Closes the top of an umbrella's cast head and keeps its cable pulley in order.

- Datum: the head's flat top face, on the head's plumb axis.
- The head is 56 mm square outside. Its cavity is 37 mm square with 6 mm corners, widened by a round 40.4 mm bore on the axis.
- The sheave turns in this cavity, with its axis 22 mm below the datum. It is 34 mm across and 12 mm wide, and its groove is 4 mm deep.
- It runs on a 10 mm sleeve, 38 mm long, carried by a bolt that crosses the head.
- The sheave must stay in the middle of the sleeve.
- The cable is 2.5 mm thick and goes slack when the canopy is shut. It must not leave the groove.
- No real load; sun and rain.
- 1,200 a year.

A lid alone would leave the sheave free to wander along a 38 mm sleeve. I let the lid do that job too.

Two cheeks hang from it into the cavity, 12.5 mm apart at their roots, with the 12 mm sheave between them. They are 35.5 mm long, so the 37 mm cavity locates them across the sleeve, but not along it. The sleeve passes through a 10.1 mm hole in both. The sheave's own bolt therefore holds the cap on, and no other screw is needed.

Between the cheeks a cross rib comes down to about 1 mm from the sheave's rim. A 2.5 mm cable can't pass that gap, however slack it is.

With a rib that ended at the cheeks, the cap could slide about 6 mm either way along the sleeve and take the sheave with it. The cross rib therefore runs on through both cheeks and is 38.5 mm long. Its ends reach 4.3 mm down into the head's 40.4 mm bore and leave the cap about 0.65 mm of play each way. The sheave has about 0.35 mm more between the cheeks, so it stays within about 1 mm of the middle.

The part is moulded in a UV-stabilized PA6, as plain PA6 turns brittle in the sun. It is tough enough and slides against the acetal or metal of a sheave. The lid is 56 mm square and 8 mm high, hollow, with walls of about 2.5 mm; the cheeks are 3 mm thick. Everything drafts along one pull from the rim. The sleeve's hole lies across that pull, so it is drilled afterwards.

The model, in CadQuery:

```python
"""Head cap. Inside it two cheeks flank the sheave, and a rib over the groove keeps the cable in and centres the cap."""

import cadquery as cq

DRAFT = 1
SHEAVE_D = 34
SHEAVE_W = 12
SHEAVE_PIN = 10
HEAD = 56
HEAD_BORE = 40.4
HEAD_TOP = 57
CAP_H = 8
HEAD_SHEAVE = 35


def rounded_square(size, radius):
    return cq.Sketch().rect(size, size).vertices().fillet(radius)


def head_cap_body():
    roof, sheave = CAP_H - 2.5, HEAD_SHEAVE - HEAD_TOP
    cap = (
        cq.Workplane("XY")
        .placeSketch(rounded_square(HEAD, 6))
        .extrude(CAP_H, taper=2)
        .faces(">Z")
        .edges()
        .fillet(2)
    )
    cavity = cq.Workplane("XY").placeSketch(rounded_square(HEAD - 5, 3.5)).extrude(roof, taper=2)
    cheeks = (
        cq.Workplane("XY", origin=(0, 0, roof))
        .rarray(1, SHEAVE_W + 3.5, 1, 2)
        .rect(35.5, 3)
        .extrude(sheave - roof - 10, taper=DRAFT / 2)
    )
    rib = (
        cq.Workplane("XY", origin=(3, 0, roof))
        .rect(2.2, HEAD_BORE - 1.9)  # its ends stand in the head's bore
        .extrude(sheave + SHEAVE_D / 2 + 0.7 - roof, taper=DRAFT)
    )
    return cap.cut(cavity).union(cheeks).union(rib)


fork_hole = (
    cq.Workplane("XZ", origin=(0, 10, HEAD_SHEAVE - HEAD_TOP))
    .circle((SHEAVE_PIN + 0.1) / 2)
    .extrude(24)
)

result = head_cap_body().cut(fork_hole)
```
